The back of a toy robot carries a decorative wheel with four nozzles, like part of a jet pack. It sits on the flat face of the battery door. The datum is the wheel's centre on that face.

- The door has two round sockets, 4.7 mm across and 2 mm deep, 15.8 mm to the left and right of the centre. Each has a 2.4 mm hole in its 1.2 mm floor, for a 2.2 mm thread-forming screw, 6.5 mm long, from inside.
- A raised disc on the door, 12.2 mm across at its foot and up to 3.2 mm high, must show in the middle.
- Room on the door: 42 mm high and 46 mm wide, and 8 mm outward.
- Children handle it, and the toy falls from 0.8 m.
- Its colour changes by season, without paint.
- 200,000 a year.

A single ABS moulding, coloured in the granulate, answers the change of colour. Its flat back is the parting face, so rim, spokes and half-round nozzles all release outward.

The rim runs from 12.6 to 19 mm radius and is 5.2 mm high. Solid, it would sink on the show side, so two arc-shaped grooves, 3 mm wide and deep, core it from behind and stop short of the screws. The spokes, 4.4 mm wide and 4.8 mm high, and the nozzles, half-rounds of 3.8 mm radius, would sink too. So each spoke has a slot from behind, 1.6 mm wide and 3 mm deep, from 8 mm radius out to the groove, which leaves 1.8 mm over it. Each nozzle has a half-round pocket of 2.2 mm radius, from 19 to 22 mm out from the wheel's centre, which leaves a wall of 1.6 mm. Beyond it the tip would be solid for another 3.7 mm, so a narrower pocket of 1.3 mm radius runs on to 24 mm. The pads would be 2.9 mm thick over the groove; a round pocket in each, 3.4 mm across and 4 mm deep, leaves 1.9 mm under the ring. The inner ring, 3.6 mm wide and high, has a groove of its own, 1.2 mm wide and 2 mm deep. The inner ring has a 12.8 mm opening, which clears the door's disc by 0.3 mm all round.

Two spigots, 4.4 mm across and 2 mm long, drop into the sockets and keep the wheel from turning. Their pilot holes run 4 mm into the wheel, past the screw tips at 3.3 mm. The nozzles lie on the diagonals and stay within 20 mm of the centre lines. Rings on the four pads bring the height to 6.5 mm.

The part in CadQuery (millimetres):

```python
"""Door ornament. A wheel with four spokes and four nozzles; it stands on z = 0."""

import math
import cadquery as cq

DRAFT = 0.6
PILOT_D = 1.75
BOSS_D = 4.4
ORNAMENT_R, ORNAMENT_HEIGHT, ORNAMENT_SCREW_X, ORNAMENT_SPIGOT = 19, 6.5, 15.8, 2


def polar(r, angle, about=(0, 0)):
    return about[0] + r * math.cos(math.radians(angle)), about[1] + r * math.sin(math.radians(angle))


ORNAMENT_SCREWS = [(way * ORNAMENT_SCREW_X, 0) for way in (1, -1)]


def tapered(d, z0, z1, x=0):
    """A round along z, d across at z0, that narrows toward z1 by the draft."""
    length = abs(z1 - z0)
    return cq.Solid.makeCone(
        d / 2, d / 2 - length * math.tan(math.radians(DRAFT)), length, cq.Vector(x, 0, z0), cq.Vector(0, 0, z1 - z0)
    )


def tube(outer, wall, length, origin=(0, 0, 0)):
    return cq.Workplane("XY", origin=origin).circle(outer / 2).circle(outer / 2 - wall).extrude(length)


def across(x):
    """A workplane that faces outward along x."""
    return cq.Workplane("YZ", origin=(x, 0, 0))


def arc_slot(r, start, end, width):
    """A slot with round ends along an arc about the origin."""
    inner, outer, middle = r - width / 2, r + width / 2, (start + end) / 2
    return (
        cq.Workplane("XY")
        .moveTo(*polar(outer, start))
        .threePointArc(polar(outer, middle), polar(outer, end))
        .threePointArc(polar(width / 2, end + 90, polar(r, end)), polar(inner, end))
        .threePointArc(polar(inner, middle), polar(inner, start))
        .threePointArc(polar(width / 2, start - 90, polar(r, start)), polar(outer, start))
        .close()
    )


rim = ORNAMENT_R - 6.4
ornament = (
    cq.Workplane("XZ")
    .polyline([(rim, 0), (ORNAMENT_R, 0), (ORNAMENT_R - 0.3, 3), (ORNAMENT_R - 2.4, 5.2), (rim + 0.8, 5.2)])
    .close()
    .polyline([(6.4, 0), (10, 0), (9.6, 3.6), (6.8, 3.6)])
    .close()
    .revolve(360, (0, 0, 0), (0, 1, 0))
)

spoke = cq.Workplane("XY").center(10.5, 0).rect(6, 4.4).extrude(ORNAMENT_HEIGHT - 1.7, taper=3)
# each spoke ends in a flared pad with a ring on it
pad = (
    cq.Workplane("XY")
    .polyline([(rim - 0.8, -2.5), (ORNAMENT_R - 1.3, -3.7), (ORNAMENT_R - 1.3, 3.7), (rim - 0.8, 2.5)])
    .close()
    .extrude(ORNAMENT_HEIGHT - 0.6, taper=3)
    .union(tube(3.4, 0.9, 0.6, (14.4, 0, ORNAMENT_HEIGHT - 0.6)))
)
nozzle = (
    across(ORNAMENT_R - 1)
    .circle(3.8)
    .extrude(5.5)
    .union(
        cq.Workplane(obj=cq.Solid.makeCone(2.8, 1.6, 2.2, cq.Vector(ORNAMENT_R + 4.5, 0, 0), cq.Vector(1, 0, 0)))
    )
    .union(
        across(ORNAMENT_R + 1.5)
        .pushPoints([polar(3.3, 90 + turn) for turn in (-38, 0, 38)])
        .circle(0.9)
        .extrude(3)
    )
)
for angle in range(45, 360, 90):
    for piece in (spoke, pad, nozzle):
        ornament = ornament.union(piece.rotate((0, 0, 0), (0, 0, 1), angle))
ornament = ornament.cut(cq.Workplane("XY", origin=(0, 0, -5)).box(60, 60, 10))

# cored from below: the rim between the screws, and the spokes
for start in (14, 194):
    ornament = ornament.cut(arc_slot(ORNAMENT_SCREW_X, start, start + 152, 3).extrude(3))
ornament = ornament.cut(cq.Workplane("XY").polarArray(11.5, 45, 360, 4).rect(7, 1.6).extrude(3))

# and the inner ring, the pads and the nozzles
ornament = ornament.cut(tube(17.6, 1.2, 2))
cores = (
    cq.Workplane("XY").center(14.4, 0).circle(1.7).extrude(4),
    across(ORNAMENT_R).circle(2.2).extrude(3),
    across(ORNAMENT_R + 1).circle(1.3).extrude(4),
)
for angle in range(45, 360, 90):
    for core in cores:
        ornament = ornament.cut(core.rotate((0, 0, 0), (0, 0, 1), angle))

ornament = ornament.union(
    cq.Workplane("XY").pushPoints(ORNAMENT_SCREWS).circle(BOSS_D / 2).extrude(-ORNAMENT_SPIGOT)
)
for x, _ in ORNAMENT_SCREWS:
    ornament = ornament.cut(cq.Workplane(obj=tapered(PILOT_D + 0.05, -ORNAMENT_SPIGOT, 4, x)))

result = ornament
```
